A slip ring feeds the turntable's payload. Its inside turns with the table, and its outer body must be kept from turning along, without being forced sideways: body and shaft are never perfectly in line. This small part does that. 40 a year.

Datum: the slip ring's axis and the end face of its body. The face has two M3 threads, 20 mm from the axis and 5 mm to either side of the part's centreline. A collar of Ø26 turns in the middle of the same face. On that centreline, 70 mm from the axis, stands a fixed Ø6 pin, parallel to the axis, which ends 5 mm beyond the face. Screw heads that turn behind the face come to within 1 mm of it.

Allow for 0.5 N m of drag, in both directions, from −40 to +60 °C.

Drag of 0.5 N m at 70 mm is only 7 N on the pin, so a flat strip is enough. I cut it by laser from 1.5 mm 304, which needs no coating where it rubs on the pin.

The strip is 61 mm long and 18 mm wide. It starts 15 mm from the axis, which leaves the turning collar 2 mm, and reaches 6 mm past the pin's centre.

The far end is an open fork with a 6.2 mm slot. It has 0.1 mm on each side of the pin, so the body cannot turn noticeably. Lengthwise the slot runs 2.1 mm deeper than the pin, and along the pin nothing holds it, so the body can float with its shaft. The two prongs are 5.9 mm wide.

Two 3.4 mm holes take the M3 screws. Being flat on the body's face, the tab stays 1 mm clear of the screw heads that turn behind it.

The model, in FreeCAD:

```python
"""Slip ring tab. A fork that keeps the slip ring's stator from turning and leaves it free to float."""

import FreeCAD as App
import Part
from FreeCAD import Vector

CLEARANCE = {3: 3.4, 4: 4.5, 5: 5.5, 6: 6.6, 10: 11}  # ISO 273 medium
TAB_T = 1.5
TAB_W = 18
TAB_SCREW_R = 20
TAB_SCREW_Y = 5
TAB_PIN_R = 70
TAB_PIN_D = 6


def screw_holes(places, d, depth):
    """Clearance holes."""
    return [Part.makeCylinder(CLEARANCE[d] / 2, depth, p, Vector(0, 0, -1)) for p in places]


def tab_screws(z):
    return [Vector(TAB_SCREW_R, y, z) for y in (-TAB_SCREW_Y, TAB_SCREW_Y)]


def open_slot(x, x_end, width, depth):
    """A slot with its round end centred on x, running out past x_end."""
    r = width / 2
    a, b = Vector(x, r, 0), Vector(x, -r, 0)
    c, d = Vector(x_end + r, -r, 0), Vector(x_end + r, r, 0)
    wire = Part.Wire([
        Part.Arc(a, Vector(x - r, 0, 0), b).toShape(),
        Part.LineSegment(b, c).toShape(),
        Part.LineSegment(c, d).toShape(),
        Part.LineSegment(d, a).toShape(),
    ])
    return Part.Face(wire).extrude(Vector(0, 0, depth))


start, end = TAB_SCREW_R - TAB_SCREW_Y, TAB_PIN_R + TAB_PIN_D
tab = Part.makeBox(end - start, TAB_W, TAB_T, Vector(start, -TAB_W / 2, 0))
corners = [e for e in tab.Edges if abs(e.CenterOfMass.z - TAB_T / 2) < 1e-6]
tab = tab.makeFillet(2, corners)
tab = tab.cut(open_slot(TAB_PIN_R - 2, end, TAB_PIN_D + 0.2, TAB_T))
for hole in screw_holes(tab_screws(TAB_T), 3, TAB_T):
    tab = tab.cut(hole)

result = tab
Part.show(result)
```
